In a slow sideways drift, a 53 g quadcopter should touch a wall with this part before a propeller does. Datum: top of the motor pod on the rotor axis; 0° points outward along the arm.
- Motor cage: a round column of 4.7 mm radius. Its windows are centred on 60°, 180° and 300°, with half angles of 32°, 38° and 32°. The 7 mm motor stands inside.
- Barbs on the column at 120° and 240° stand out 0.3 mm and leave 0.9 mm beneath them.
- Propeller: 58 mm in diameter, sweeping from 9.5 mm up.
- Load: a drift at 0.25 m/s, about 1.7 mJ. It must spring back, and may fold in harder knocks.
- It is pushed on by hand, in one position only, and can be replaced.
- Each aircraft has four, so 200,000 a year.

PP suits a part that must bend many times without cracking, and injection moulding suits 200,000 a year.

A thin rim covers 49° each way. Its outer edge is at 35 mm radius, 6 mm beyond the blade tips. It stands 5.2 mm up, below the blades. Three spokes carry it, tapering from 1.7 × 1.6 mm to 1.4 × 1.1 mm, with gussets at their roots. The rim's stiffness is an estimated 0.1 N/mm, so 1.7 mJ pushes it in √(2 × 1.7 / 0.1) = 5.8 mm, just short of the tips. That is to be tested.

The collar is 0.9 mm high, to fit under the barbs, and 0.03 mm tight in radius on the column. Six short keys enter the edges of the windows. The pair set for the wider window allows one position only. Between the keys the collar is free to bend as it passes the barbs.

The part in build123d (millimetres):

```python
"""Guard."""

import functools
import math
from build123d import *

DRAFT = 1.5
CAGE_R = 4.7
CAGE_WINDOWS = {60: 32, 180: 38, 300: 32}
MOTOR_D = 7
GUARD_R, GUARD_RISE, GUARD_ANGLE, ROD_WIDE, ROD_HIGH = 34.3, 5.2, 49, 1.5, 1.2
SPOKE = [(5.3, 1.1), (20, 2.4), (GUARD_R, GUARD_RISE)]  # three points of its arc
SPOKE_ROOT, SPOKE_TIP = (1.7, 1.6), (1.4, 1.1)  # wide and high; it tapers, and springs aside in a knock
GUARD_KNUCKLE = (0.95, 0.7)  # radius and half height of the rounded corners
COLLAR_R, COLLAR_H, COLLAR_GRIP = 5.8, 0.9, 0.03
KEY_ANGLE, KEY_PLAY = 14, 1.5  # degrees; the keys are short, so that the collar bends between them as it passes the barbs
GUSSETS, GUSSET_END, GUSSET_T = {-GUARD_ANGLE: 2.6, 0: 3.8, GUARD_ANGLE: 2.6}, 9, 1  # the height of each spoke's gusset


def drafted(outline, z0, z1, draft=DRAFT, edge=0):
    """A solid that stands on an outline at z0 and narrows toward z1, where its edge may be rounded."""
    face = outline.faces()[0].moved(Location((0, 0, z0)))
    with BuildPart() as solid:
        extrude(face if face.normal_at().Z * (z1 - z0) > 0 else -face, abs(z1 - z0), taper=draft)
        if edge:
            fillet(solid.faces().sort_by(Axis.Z)[-1 if z1 > z0 else 0].edges(), edge)
    return solid.part


def turned(*points):
    """A solid of revolution about z from (radius, height) corners."""
    with BuildPart() as solid:
        with BuildSketch(Plane.XZ):
            with BuildLine():
                Polyline(*points, close=True)
            make_face()
        revolve(axis=Axis.Z)
    return solid.part


def prism(plane, points, amount, both=False):
    with BuildPart() as solid:
        with BuildSketch(plane):
            with BuildLine():
                Polyline(*points, close=True)
            make_face()
        extrude(amount=amount, both=both, dir=plane.z_dir)
    return solid.part


def sector(half_angle, inner, outer):
    with BuildSketch() as ring:
        with BuildLine():
            arcs = [CenterArc((0, 0), r, -half_angle, 2 * half_angle) for r in (inner, outer)]
            Line(arcs[0] @ 0, arcs[1] @ 0)
            Line(arcs[0] @ 1, arcs[1] @ 1)
        make_face()
    return ring.sketch


@functools.cache
def make_guard():
    bore = CAGE_R - COLLAR_GRIP
    with BuildPart() as spoke:
        with BuildLine(Plane.XZ) as path:
            ThreePointArc(*SPOKE)
        for along in (0, 0.25, 0.5, 0.75, 1):
            with BuildSketch(Plane(path.line @ along, x_dir=(0, 1, 0), z_dir=path.line % along)):
                Ellipse(*[(root + (tip - root) * along ** 2) / 2 for root, tip in zip(SPOKE_ROOT, SPOKE_TIP)], rotation=180)
        loft()
    knuckle = turned(*[(GUARD_KNUCKLE[0] * math.cos(math.radians(a)), GUARD_KNUCKLE[1] * math.sin(math.radians(a))) for a in (-90, -55, -20, 20, 55, 90)])
    with BuildPart() as guard:
        with BuildSketch(Plane.XZ.rotated((0, 0, -GUARD_ANGLE))):
            with Locations((GUARD_R, GUARD_RISE)):
                Ellipse(ROD_WIDE / 2, ROD_HIGH / 2)
        revolve(axis=Axis.Z, revolution_arc=2 * GUARD_ANGLE)
        for angle, top in GUSSETS.items():
            gusset = prism(Plane.XZ, [(bore + 0.1, 0.5), (bore + 0.15, top), (bore + 1, top), (GUSSET_END, 1.5), (GUSSET_END, 1.1), (COLLAR_R, 0.5)], GUSSET_T / 2, both=True)
            with Locations(Rot(0, 0, angle)):
                if angle:
                    add(Pos(GUARD_R, 0, GUARD_RISE) * knuckle)
                add(spoke.part)
                add(gusset)
        add(turned((bore + 0.25, 0), (COLLAR_R, 0), (COLLAR_R, COLLAR_H - 0.2), (COLLAR_R - 0.2, COLLAR_H), (bore, COLLAR_H), (bore, 0.25)))
        key = drafted(sector(KEY_ANGLE / 2, MOTOR_D / 2 + 0.2, CAGE_R + 0.5), 0, COLLAR_H, 0)
        for way, half in CAGE_WINDOWS.items():  # a key at each edge of the cage's windows; the wide pair fits one way only
            add([Rot(0, 0, way + side * (half - KEY_PLAY - KEY_ANGLE / 2)) * key for side in (1, -1)])
    return guard.part


result = make_guard()
```
